Each wheel of a rail cart turns on a fixed axle, which must pull out from the outboard side to free the wheel. Two plates, each 12 mm thick and bored 45 mm, hold it; they measure 224 mm over their outside faces. From the outboard face, the wheel's middle is at 112 mm, and its two 45 mm bore bearings are centred 39.5 mm either side of that. Grease goes in outboard through a G1/4 nipple and must come out between 84 and 128 mm, inside a spacer. A 10 mm thick keeper lies on the inboard plate's outside face, its straight edge 16.7 mm from the axis, and must stop turning and sliding. The wheel carries 13 kN. Eighty a year.

Since the axle leaves outboard, I give it a head there and one plain shank: 44.98 mm diameter, 242 mm long, a sliding fit in both plates and bearings. The head, 85 × 28 mm, stops it going in too far and holds the nipple's thread.

Each bearing passes on 6.5 kN, 66.5 mm from the middle of its plate. That is 432 N m, or 48 MPa on a 45 mm round. 42CrMo4, bought at 30 HRC, carries this easily and needs no hardening after turning.

Just past the inboard plate a slot 6 mm deep and 11.5 mm wide takes the keeper, with 0.75 mm of play on each side. Its flat floor stops the axle turning; its walls stop it sliding. An 11.8 mm axial hole leads grease to a 5 mm cross hole 90 mm under the head. Slot and cross hole face the same way, so one milling set-up does both.

The model, in OpenSCAD:

```openscad
// Wheel axle.

$fn = 96;

BEAM_W = 200;
BEARING_BORE = 45;
HEAD_D = 85;
HEAD_T = 28;
PLATE_T = 12;
AXLE_L = BEAM_W + 2 * PLATE_T + 18;
KEEPER_T = 10;
KEEPER_BITE = 6;
KEEPER_PLAY = 0.75;  // on each side of a keeper in its slot
NIPPLE_D = 13.16;
GREASE_D = 11.8;
GREASE_CROSS = 5;
AXLE_GREASE = 118;
SLIDING = 0.02;
CHAMFER = 2;
eps = 0.01;

module disc(d, z0, z1) {
    translate([0, 0, min(z0, z1)])
        cylinder(d = d, h = abs(z1 - z0));
}

module block(length, width, z0, z1, x = 0, y = 0) {
    translate([x, y, (z0 + z1) / 2])
        cube([length, width, abs(z1 - z0)], center = true);
}

// A tapped axial hole from the face at z = face downward, and a cross hole to the +x side.
module grease_way(face, depth, reach) {
    disc(NIPPLE_D, face - 12, face + eps);
    disc(GREASE_D, face - depth - 6, face);
    translate([0, 0, face - depth])
        rotate([0, 90, 0])
            disc(GREASE_CROSS, 0, reach);
}

AXLE_SLOT = -BEAM_W - 2 * PLATE_T;  // the inboard plate's outside face, from under the head

shank = BEARING_BORE - SLIDING;

module axle_body() {
    rotate_extrude()
        polygon([
            [0, -AXLE_L],
            [shank / 2 - CHAMFER, -AXLE_L],
            [shank / 2, -AXLE_L + CHAMFER],
            [shank / 2, 0],
            [HEAD_D / 2, 0],
            [HEAD_D / 2, HEAD_T - CHAMFER],
            [HEAD_D / 2 - CHAMFER, HEAD_T],
            [0, HEAD_T]
        ]);
}

module axle() {
    difference() {
        axle_body();
        block(2 * KEEPER_BITE, HEAD_D, AXLE_SLOT - KEEPER_T - KEEPER_PLAY, AXLE_SLOT + KEEPER_PLAY, x = BEARING_BORE / 2);
        grease_way(HEAD_T, AXLE_GREASE, BEARING_BORE);
    }
}

axle();
```
